A small slip ring must be held on the axis of a robot's last joint, its flange 17 mm behind a circuit board, on three M2.5 posts 15 mm high at 20.5 mm radius, 120° apart. Its flange is 23 mm across with three M2 clearance holes on an 18 mm circle, in line with the posts, and a flexible coupling 9.5 mm thick turns through the middle toward the board. Power plugs rise 16 mm from the board at 22.5 mm radius, 92° and 155° round from one post, and must stay free to pull; the load is only the slip ring's few grams and its friction, and 200 are needed a year.

The plugs stand 16 mm high and the plate begins at 15 mm, so a full disc would foul them. I keep a 24 mm centre for the slip ring's flange and run three arms, 7 mm wide, out to the posts. The plugs come up between the arms.

The load is a few grams, so 2 mm of 5052 sheet is ample. It also gives the M2 threads five turns, which lets the slip ring be screwed on from behind without nuts.

A 12.5 mm hole in the middle leaves 1.5 mm all round the turning coupling. The arms have 2.9 mm holes for the M2.5 screws. The outline is cut by laser, the three threads are tapped in a jig, and tumbling takes off the burrs that could cut a wire.

CAD program (CadQuery, mm):

```python
"""Slip ring plate. z = 0 is its face on the posts, 15 mm behind the board, and z runs away from the board."""

import cadquery as cq

CLEAR = {2: 2.4, 2.5: 2.9, 3: 3.4, 4: 4.5, 8: 9}
POST_ANGLES = (0, 120, 240)
POST_R = 20.5
SLIP_D = 12.5
SLIP_FLANGE = 23
SLIP_PCD = 18
SPIDER_T = 2
SPIDER_ARM = 7
SPIDER_M = 2


def spider_arm(angle):
    return (
        cq.Workplane("XY")
        .center(POST_R / 2, 0)
        .slot2D(POST_R + SPIDER_ARM, SPIDER_ARM)
        .extrude(SPIDER_T)
        .rotate((0, 0, 0), (0, 0, 1), angle)
    )


def make_slip_ring_plate():
    plate = cq.Workplane("XY").circle(SLIP_FLANGE / 2 + 0.5).extrude(SPIDER_T)
    for a in POST_ANGLES:
        plate = plate.union(spider_arm(a))
    return (
        plate.faces(">Z").workplane(origin=(0, 0, 0))
        .hole(SLIP_D)
        .faces(">Z").workplane(origin=(0, 0, 0))
        .polarArray(POST_R, 0, 360, len(POST_ANGLES))
        .hole(CLEAR[2.5])
        .faces(">Z").workplane(origin=(0, 0, 0))
        .polarArray(SLIP_PCD / 2, 0, 360, len(POST_ANGLES))
        .hole(SPIDER_M)
    )


result = make_slip_ring_plate()
```
